This part encloses the space under a two-person bench seat, at the front and both sides; fuel tank and battery stand inside.

Datum: middle of the front face, at floor level, x to the right. The sides stand at x = ±546 and run back 475 mm to a cross member. The part is welded to floor and cross member, and painted. The seat pan's ends rest on the sides, 348 mm up and from 26 to 440 mm back, with up to 900 N each. Its two M5 thumb screws enter the front at x = ±300, 328 up.

The 44 mm fuel filler slopes 30° upward through the front at x = 476, 265 up; its flange has four M5 screws at ±33 and ±22 mm. A lever's cable passes at x = -110, 228 up, with M5 screws 42 above and below. On the left side a relay hangs on one M5 screw, 260 back and 298 up. Splashing water, boots. Five a year.

One sheet with two bends makes all three walls, so there are no corner seams to weld. I use 1.5 mm S235, laser-cut flat; only the holes for clinch nuts are drilled to size. The corners are bent to a 20 mm inner radius, kind to the occupants' calves.

The side walls rise to the full 348 mm and carry the pan. The front wall stops 2 mm lower, so the pan bears on the sides as intended. A load of 900 N spread over the 414 mm of wall that the pan touches is only about 1.45 MPa. So thin a wall buckles long before it yields: taken as a strip 414 mm wide and 348 mm high, hinged at top and foot and with no help from the bent corner, it buckles at π² × 210,000 × 116 / 348² = about 2,000 N, 2.2 times the load.

The sloping filler cuts the front in an ellipse 44 / cos 30° = 51 mm high; a round 56 mm hole clears it. Filler and thumb screws get 6.4 mm holes for clinch nuts, because 1.5 mm sheet is too thin to tap. Lever and relay have 5.5 mm clearance holes, and the cable a 20.5 mm one.

The part in CadQuery (millimetres):

```python
"""Seat base.

Places such as FLOOR_Z and SEAT_FRONT count from the ground and the vehicle's rear axle.
The part itself is drawn from the middle of its front face at floor level, y forward.
"""

from math import cos, radians, sin, tan
import cadquery as cq


def grid(us, vs):
    return [(u, v) for u in us for v in vs]


SIDES = (1, -1)  # right, left
PANEL_HOLE = 5.5
LEVER_SCREWS = (-42, 42)
FLOOR_Z = 340
FLOOR_T = 2
BEAM_Z = 690  # top of the cross member and of the side walls
SEAT_X = 546
SEAT_FRONT = 990
SEAT_FIX = [(300, 670), (-300, 670)]
DRIVE_LEVER_AT, RELAY_AT = (-110, 570), (730, 640)
TANK_AT = (448, 765)
TANK = (180, 380, 280)
FILLER_X = 28
FILLER_SLOPE = 30
TANK_SHOULDER = 193
FILLER_UP = 44
FILLER_SCREWS = grid((33, -33), (22, -22))
POST_Y = 490

SHEET_T = 1.5
BEND_R = 20  # inner radius
BASE_Z = FLOOR_Z + FLOOR_T
HEIGHT = BEAM_Z - BASE_Z
BACK = POST_Y + 25 - SEAT_FRONT

# where the axis of the filler neck meets the front panel
slope = radians(FILLER_SLOPE)
filler_y = TANK_AT[1] + TANK[1] / 2 - 2 - FILLER_UP * sin(slope)
filler_z = BASE_Z - 0.25 + TANK_SHOULDER + FILLER_UP * cos(slope)
FILLER_SEAT = (TANK_AT[0] + FILLER_X, filler_z + (SEAT_FRONT - filler_y) * tan(slope) - BASE_Z)

# front panel and sides, bent from one sheet
inside = (
    cq.Workplane("XY", origin=(0, BACK, 0))
    .box(2 * (SEAT_X - SHEET_T), -BACK - SHEET_T, HEIGHT - 2, centered=(True, False, False))
    .edges("|Z and >Y")
    .fillet(BEND_R)
)
part = (
    cq.Workplane("XY", origin=(0, BACK, 0))
    .box(2 * SEAT_X, -BACK, HEIGHT - 2, centered=(True, False, False))
    .edges("|Z and >Y")
    .fillet(BEND_R + SHEET_T)
    .cut(inside)
)

for s in SIDES:  # the side walls carry the ends of the seat pan
    wall = cq.Workplane("XY", origin=(s * (SEAT_X - SHEET_T / 2), BACK, 0)).box(
        SHEET_T, -26 - BACK, HEIGHT, centered=(True, False, False)
    )
    part = part.union(wall)

# holes in the front panel: filler, seat fixings, drive lever
lever_x, lever_z = DRIVE_LEVER_AT[0], DRIVE_LEVER_AT[1] - BASE_Z
part = (
    part.copyWorkplane(cq.Workplane("XZ"))
    .pushPoints([FILLER_SEAT])
    .circle(56 / 2)
    .cutBlind(2)
    .pushPoints(
        [(FILLER_SEAT[0] + u, FILLER_SEAT[1] + v) for u, v in FILLER_SCREWS]
        + [(x, z - BASE_Z) for x, z in SEAT_FIX]
    )
    .circle(6.4 / 2)
    .cutBlind(2)
    .pushPoints([(lever_x, lever_z)])
    .circle(20.5 / 2)
    .cutBlind(2)
    .pushPoints([(lever_x, lever_z + v) for v in LEVER_SCREWS])
    .circle(PANEL_HOLE / 2)
    .cutBlind(2)
)

# relay screw in the left side
part = (
    part.copyWorkplane(cq.Workplane("YZ", origin=(-SEAT_X, 0, 0)))
    .pushPoints([(RELAY_AT[0] - SEAT_FRONT, RELAY_AT[1] - BASE_Z)])
    .circle(PANEL_HOLE / 2)
    .cutBlind(2)
)

result = part
```
